A camera gimbal of about 0.25 kg hangs in a drone's bow on four rubber dampers. This part carries the dampers and bolts under a tray. It also has to stop the gimbal's pan axis, which must turn freely 25 degrees each way and be stopped by 30.

Datum: the pan axis, at the part's lower face; y aft.
- Tray screws: M2.5 at (±33, ±14), from below.
- Dampers: 5 mm necks at (±17, ±17), made for 2 mm sheet; they stand above.
- Pan motor: 28 mm across, passes up through the middle and shakes with the dampers by 2 mm.
- Pan arm: a strip 24 mm wide that runs aft from the axis, between z = -4 and -2, to about y = 50.

The motor can push with 0.08 N m. Damp air. 150 a year.

The dampers ask for 2 mm sheet, and a stop can be bent from the same sheet, so one laser-cut piece does both jobs without a tool. 5052-H32 bends without cracking and needs only anodising.

The plate is 86 x 57 mm. Screws and dampers need only 76 x 46; the rest carries the stops farther aft. A 34 mm hole leaves 3 mm round the motor, more than it shakes.

Two tabs, 5 mm wide, hang from the rear edge, one on each side of the pan arm. They reach to z = -10, well past the strip. Their outer faces lie at y = 38. There, an arm of 24 mm turned by 27.5 degrees has its edge at 38 x tan 27.5 + 12 / cos 27.5 = 33.3 mm, so that is where each tab begins. At rest the axis keeps its 25 degrees and has 2.5 to spare.

Shaken, it needs nearly all of that. The arm moves with the motor, and 2 mm at a lever of 49 mm, just inside the arm's end, is 2.3 degrees, so the stop comes anywhere from 25.2 to 29.8 degrees. That leaves 0.2 degrees at each end, some 0.15 mm across at a tab. The laser sets the gap of 66.6 mm between the tabs, but the bend sets how far aft they lie, and an error of 0.3 mm there takes 0.3 x sin 27.5 = 0.14 mm, nearly all of it. So two sizes are gauged after bending, at the arm's height: the gap, and the 21 mm from the middles of the rear damper holes to the tabs' outer faces. On a plate of 76 x 46 mm the tabs' outer faces would lie at y = 27, where the lever is 37 mm and the same shake 3.1 degrees: a stop set at 28 would come anywhere from 24.9 to 31.1, and miss the limit of 30 by 1.1.

At some 49 mm from the axis, 0.08 N m is about 1.6 N on a tab. Both bend in one stroke.

The model, in build123d:

```python
"""Gimbal base. Two tabs hang from its rear edge, one each side of the pan yoke."""

import math
from build123d import *

GIMBAL_MOTOR_D = 28
YOKE_T, YOKE_W, YOKE_BEND_R = 2, 24, 2
DAMPER_XY = 17
DAMPER_NECK = 5
GIMBAL_SCREW = (33, 14)
GIMBAL_PLATE = 2 * DAMPER_XY + 12
BASE_W, BASE_REAR = 86, 34  # the rear edge lies far aft, where a shake of the motor turns the pan yoke less
PAN_STOP = 27.5  # midway between the 25 degrees that stay free and the limit of 30
PAN_TAB = (5, 8)  # width and straight length of the two tabs that stop the pan yoke
CLEAR = {2: 2.4, 2.5: 2.7, 3: 3.4}
OVER = Rot(180, 0, 0)


def cos(degrees):
    return math.cos(math.radians(degrees))


def tan(degrees):
    return math.tan(math.radians(degrees))


def fourfold(x, y):
    return [(x, y), (-x, y), (-x, -y), (x, -y)]


PAN_TAB_X = (BASE_REAR + YOKE_BEND_R + YOKE_T) * tan(PAN_STOP) + YOKE_W / 2 / cos(PAN_STOP)  # where the pan yoke's edge arrives


def bent_tab(width, length):
    """It leaves a sheet that lies on z = 0 at x = 0, bends up, and runs straight for this length."""
    with BuildPart(mode=Mode.PRIVATE) as tab:
        with BuildSketch(Plane.XZ), Locations((0, YOKE_T + YOKE_BEND_R)):
            Circle(YOKE_BEND_R + YOKE_T)
            Circle(YOKE_BEND_R, mode=Mode.SUBTRACT)
            Rectangle(YOKE_W, YOKE_W, align=(Align.MIN, Align.MAX), mode=Mode.INTERSECT)
            if length:
                with Locations((YOKE_BEND_R, 0)):
                    Rectangle(YOKE_T, length, align=(Align.MIN, Align.MIN))
        extrude(amount=width / 2, both=True)
    return tab.part


PAN_TABS = [(side * (PAN_TAB_X + PAN_TAB[0] / 2), BASE_REAR) for side in (1, -1)]


def gimbal_base_plate():
    with BuildSketch(mode=Mode.PRIVATE) as plate:
        with Locations((0, (BASE_REAR - GIMBAL_PLATE / 2) / 2)):
            RectangleRounded(BASE_W, BASE_REAR + GIMBAL_PLATE / 2, 4)
        Circle(GIMBAL_MOTOR_D / 2 + 3, mode=Mode.SUBTRACT)
        with Locations(*fourfold(DAMPER_XY, DAMPER_XY)):
            Circle(DAMPER_NECK / 2, mode=Mode.SUBTRACT)
        with Locations(*fourfold(*GIMBAL_SCREW)):
            Circle(CLEAR[2.5] / 2 + 0.1, mode=Mode.SUBTRACT)
    return plate.sketch


with BuildPart() as plate:
    extrude(gimbal_base_plate(), YOKE_T, dir=(0, 0, 1))
    for x, y in PAN_TABS:
        add(Pos(x, y, YOKE_T) * Rot(0, 0, 90) * OVER * bent_tab(*PAN_TAB))

result = plate.part
```
